- Keeps the pressure setting of a hydraulic pump from drifting.
- It runs on an M8 x 1.25 setting screw that stands 43 mm out of a steel cap at the 350 bar setting, and between 42 and 47 mm over the whole range.
- It clamps on the cap's end, which is flat over 29 mm. The cap itself has a 30 mm hexagon and must not be loosened by mistake.
- One turn of the screw changes the pressure by about 95 bar. The spring behind it pushes with at most 190 N, and the pump vibrates all day.
- The fitter slackens the nut by a turn or two, sets the screw with a 4 mm key and tightens again. Oily machine room.
- 2,000 pieces a year.

With 95 bar to a turn, a screw that creeps by 10° already shifts the pressure by 95 x 10 / 360 = 2.6 bar. The nut therefore has to grip well, though the spring's 190 N is nothing for an M8 thread.

I make it much wider than a common M8 nut. Its 26 mm face rubs on the cap at a mean radius of about 8.5 mm, where a 13 mm nut would have about 5 mm. At the same tension in the screw, it takes more torque to shake loose.

The hexagon is 27 mm across flats. A spanner of that size does not go over the cap's 30 mm hexagon, so the cap stays tight. The height is 12 mm, nearly ten turns of thread, and leaves ample screw outside for slackening.

Both ends are chamfered alike, so it can go on either way round. It is sawn and turned from free-cutting steel, then blackened.

CAD program (build123d, mm):

```python
"""Pressure locknut."""

from math import sqrt
from build123d import *

LOCKNUT_HEX = 27
LOCKNUT_H = 12
SET_D = 8


def hex_blank(flats, h):
    """Round blank of a hexagon head, chamfered on top."""
    r = flats / sqrt(3) + 0.1
    return [(r, 0), (r, h - 1.6), (flats / 2 - 0.5, h)]


def turned(outline, *grooves):
    """Solid of revolution about z under an outline."""
    points = [(0, outline[0][1]), *outline, (0, outline[-1][1]), (0, outline[0][1])]
    with BuildPart() as part:
        with BuildSketch(Plane.XZ):
            with BuildLine():
                for a, b in zip(points, points[1:]):
                    if len(b) == 3:
                        RadiusArc(a[:2], b[:2], -b[2])
                    elif a[:2] != b:
                        Line(a[:2], b)
            make_face()
            for root, z, width in grooves:
                with Locations((root, z)):
                    Rectangle(root, width, align=Align.MIN, mode=Mode.SUBTRACT)
        revolve(axis=Axis.Z)
    return part.part


def hexagon(flats, z0, z1):
    with BuildPart() as part:
        with BuildSketch(Plane.XY.offset(z0)):
            RegularPolygon(flats / 2, 6, major_radius=False)
        extrude(amount=z1 - z0)
    return part.part


LOCKNUT = [(r, LOCKNUT_H - z) for r, z in hex_blank(LOCKNUT_HEX, LOCKNUT_H)[:0:-1]] + hex_blank(LOCKNUT_HEX, LOCKNUT_H)[1:]

with BuildPart() as part:
    add(turned(LOCKNUT))
    add(hexagon(LOCKNUT_HEX, 0, LOCKNUT_H), mode=Mode.INTERSECT)
    Hole(SET_D / 2)

result = part.part
```
